The rotating core of a motor's encoder carries the code disc and must run true with the shaft. Datum: the encoder's front plane on the axis, z rearward, mm.
- Motor shaft: taper 1 : 10, 8.92 across at z 0 and thinner rearward, ending at z 6.2, with an M4 thread 8 deep in its end. An M4 × 12 screw with a head 7 across and 4 high draws the parts together.
- It must come off the taper again without blows.
- Bearings: two, bore 12, width 5, at z 1.8 and z 7, bonded.
- Code disc: glass, 39 outside, 20 inside, front face at z 13.7.
- Ring magnet: 19.6 outside, 13 inside, 1 thick, same plane.
- Circuit board: bore 9.8, z 16.1 to 17.7; dust should not pass through it.
- 3,000 rpm; about 100 °C; 20,000 a year.

Run-out decides here, so bearing seats and taper are turned in one grip from 303 bar, which cuts freely and does not rust. The rear is then finished from the other side.

The seats are 11.98 mm, leaving 0.02 for the bond. The taper runs to z 6.8, 0.6 mm past the shaft's end, so the screw draws the cone tight before anything bottoms. Behind it lies an M5 thread through which the M4 screw passes; once that is out, a 3 × 12 mm pin is dropped into the shaft's hole, and an M5 screw pushes on the pin and jacks the hub off. The hole is drilled 9.4 mm deep, so the pin stands about 2.5 mm proud. Without it the M5 screw's tip, some 4 mm across, would crush the mouth of the M4 thread. The screw's head seats at z 12.2 in a 7.5 mm counterbore, which gives 6 mm of thread in the shaft.

A 14.4 mm shoulder bears on the rear bearing's inner ring. The 24 mm flange gives the glass disc a 2 mm wide bonding face, with the magnet inside it on a 12.9 mm seat. The 9.2 mm tail fills the board's bore to within 0.3 mm all round. This running gap holds back chips and fluff but not fine dust, which only the motor's sealed cover keeps away.

The part in build123d (millimetres):

```python
"""Encoder hub."""

from build123d import *

FRAME_AT = 18
FRAME_L = 62
REAR_AT = FRAME_AT + FRAME_L
POST_TOP = 75.5
STUB_D = 9.5
STUB_TAPER = 1 / 10
STUB_AT = 150
STUB_END = 162
MOUNT_T = 0.3
ENCODER_AT = REAR_AT + POST_TOP + MOUNT_T
ENCODER_FLOOR = (7.5, 12)
ENCODER_BEARING, ENCODER_BOND = (12, 21, 5), 0.02  # two 6801, bonded under preload
CODE_T = 1
CODE_IN = 13.7
SENSOR_GAP, SENSOR_H = 0.5, 0.9
ENCODER_L = CODE_IN + CODE_T + SENSOR_GAP + SENSOR_H
TURN_MAGNET = (19.6, 13, CODE_T)
HUB_FLANGE_D, HUB_TAIL_D = 24, 9.2
BOARD_T = 1.6


def outline(points, plane=Plane.XY):
    """A face through corners (x, y), or (x, y, radius) where they are rounded."""
    with BuildSketch(plane) as face:
        Polygon(*[p[:2] for p in points], align=None)
        for x, y, radius in (p for p in points if len(p) == 3):
            fillet(face.vertices().sort_by_distance((x, y, 0))[0], radius)
    return face.sketch


def half_section(*points):
    """A half section through (r, z), to revolve."""
    return outline(points, Plane.XZ)


def stub_radius(station):
    return (STUB_D - STUB_TAPER * (station - STUB_AT)) / 2


TAPER_FLOOR = STUB_END - ENCODER_AT + 0.6  # the stub's end stays free, so that the screw draws the taper tight
CENTRE_SCREW_IN, CENTRE_SCREW_BORE = STUB_END - ENCODER_AT + 6, 7.5
ENCODER_HUB_FROM, ENCODER_HUB_TO = -1.5, ENCODER_L + BOARD_T


def encoder_hub_outside():
    """(r, z) from the front: bearing seats, shoulder, the flange for disc and magnet, the magnet's seat, and the tail that closes the board's bore."""
    seat, floor, flange, magnet, tail = (ENCODER_BEARING[0] - ENCODER_BOND) / 2, ENCODER_FLOOR[1], HUB_FLANGE_D / 2, TURN_MAGNET[1] / 2 - 0.05, HUB_TAIL_D / 2
    return [(seat - 0.3, ENCODER_HUB_FROM), (seat, ENCODER_HUB_FROM + 0.3), (seat, floor), (7.2, floor), (7.2, floor + 0.5), (flange, floor + 0.5), (flange, CODE_IN), (magnet, CODE_IN),
            (magnet, CODE_IN + CODE_T), (tail, CODE_IN + CODE_T), (tail, ENCODER_HUB_TO)]


def encoder_hub_taper():
    """(r, z) of the bore of 1 : 10, from its mouth."""
    mouth = stub_radius(ENCODER_AT + ENCODER_HUB_FROM + 0.3)
    return [(mouth + 0.3, ENCODER_HUB_FROM), (mouth, ENCODER_HUB_FROM + 0.3), (stub_radius(ENCODER_AT + TAPER_FLOOR), TAPER_FLOOR)]


head, jack = CENTRE_SCREW_BORE / 2, 5 / 2  # the centre screw passes through an M5, which jacks the hub off
with BuildPart() as hub:
    revolve(half_section(*encoder_hub_outside(), (head, ENCODER_HUB_TO), (head, CENTRE_SCREW_IN), (jack, CENTRE_SCREW_IN), (jack, TAPER_FLOOR), *encoder_hub_taper()[::-1]), Axis.Z)

result = hub.part
```
